Fine trim weight for a submersible, changed by hand at the waterside. Each vehicle has four M8 bolts in its flooded ends, and goes out with two weights on each: 16 a year, plus extras for sea use.

A bolt leaves 55 mm for the stack between its frame and the lock nut. The nearest neighbours are the wall of the nose frame's recess, 31.7 mm from the bolt's axis, and at the stern a case 32 mm from it. A full stack must weigh at least 8 N in water, and one weight no more than 1.25 N, so that trim can be set finely. The weights stay in fresh or salt water for days, next to plastic frames.

Fine steps and a heavy full stack in 55 mm point to a dense plate that needs no coating: stainless 316, laser cut and tumbled so that its edges are safe in wet hands.

At 58 mm across, the disc stays 2 mm clear of both the recess's wall and the case, even when it sits 0.5 mm off centre on its bolt. Stock plate of 6.35 mm then gives 131 g, or 1.1 N in water. Eight of them make a stack 50.8 mm high, which fits under the nut and weighs 9 N.

The 9 mm hole is the normal clearance for M8. The disc is round, so it doesn't matter how it turns on the bolt.

The model, in build123d:

```python
"""Trim disc."""

from build123d import *

TRIM_D = 58
TRIM_T = 6.35
CLEAR = {3: 3.4, 4: 4.5, 5: 5.5, 6: 6.6, 8: 9, 10: 11}
UP = (Align.CENTER, Align.CENTER, Align.MIN)


def lifted(places, rise):
    return [place * Pos(0, 0, rise) for place in places]


def half(*points):
    """Half the section of a round piece, as radius and z."""
    with BuildSketch(Plane.XZ) as section:
        Polygon(*points, align=None)
    return section.sketch


def plain(d, depth):
    with BuildPart() as hole:
        revolve(half((0, 1), (d / 2, 1), (d / 2, -depth), (0, -depth)), Axis.Z)
    return hole.part


def drill(hole, places):
    with Locations(*places):
        add(hole, mode=Mode.SUBTRACT)


def through(d, places, thickness):
    """Holes through a plate that stands on z = 0."""
    drill(plain(d, thickness + 1), lifted(places, thickness))


with BuildPart() as disc:
    Cylinder(TRIM_D / 2, TRIM_T, align=UP)
    through(CLEAR[8], [Pos()], TRIM_T)

result = disc.part
```
